Plain bearings are needed for the sliding block of a laboratory syringe pump, two in each and 800 a year. Each sits in a 12 mm bore in aluminium, 22.5 mm deep, that ends at a 9 mm hole, and slides over 127 mm on a greased, hardened and chromed rod of 7.98 mm. At worst, one syringe 66.5 mm from the drive screw takes 280 N and twists the block with 18.6 N m, which the two bearings share; their drag must stay below those 280 N, and that syringe may rock by about 0.1 mm each way at most, at 5 to 40 °C.

Twist is the real load here, and length is what resists it, so the bush fills all 22.5 mm of its seat. Its ends press on the rod, and at a friction of 0.1 the drag is 2 × 66.5 / 22.5 × 0.1 = 0.59 N for each newton at the outer syringe. At a length of 13 mm the drag would equal the push, and the screw would have to give twice the syringe's force.

CuSn12 bronze runs well on a hard chromed rod with grease, and the wear falls on the bush, which is the cheaper piece. It is turned from bar.

The outside is 12.04 mm, a press fit of 0.04 mm. Pressing closes the bore by about 0.02 mm, so it is made 8.03 mm and ends near 8.01 mm. That leaves 0.03 mm of play on the rod, and the outer syringe can rock by 0.03 / 22.5 × 66.5 = 0.09 mm each way. Chamfers of 0.4 mm on the outside lead the bush into its seat.

The model, in FreeCAD:

```python
"""Bush."""

import FreeCAD as App
import Part
from FreeCAD import Vector

BUSH_D = 12
BUSH_L = 22.5
BUSH_BORE = 8.03
BUSH_PRESS = 0.04
CHAMFER = 0.4


def turned(steps, start=0, chamfers=CHAMFER):
    """A stepped shaft along z, from (diameter, length) pairs."""
    shaft = None
    bottom = start
    for d, length in steps:
        step = Part.makeCylinder(d / 2, length, Vector(0, 0, start))
        shaft = step if shaft is None else shaft.fuse(step).removeSplitter()
        start += length
    ends = [
        e
        for e in shaft.Edges
        if isinstance(e.Curve, Part.Circle)
        and min(abs(e.CenterOfMass.z - bottom), abs(e.CenterOfMass.z - start)) < 1e-4
    ]
    return shaft.makeChamfer(chamfers, ends)


d = BUSH_D
length = BUSH_L
inside = BUSH_BORE

bush = turned([(d + BUSH_PRESS, length)], -length)
bore = Part.makeCylinder(inside / 2, length + 2, Vector(0, 0, -length - 1))

result = bush.cut(bore)
Part.show(result)
```
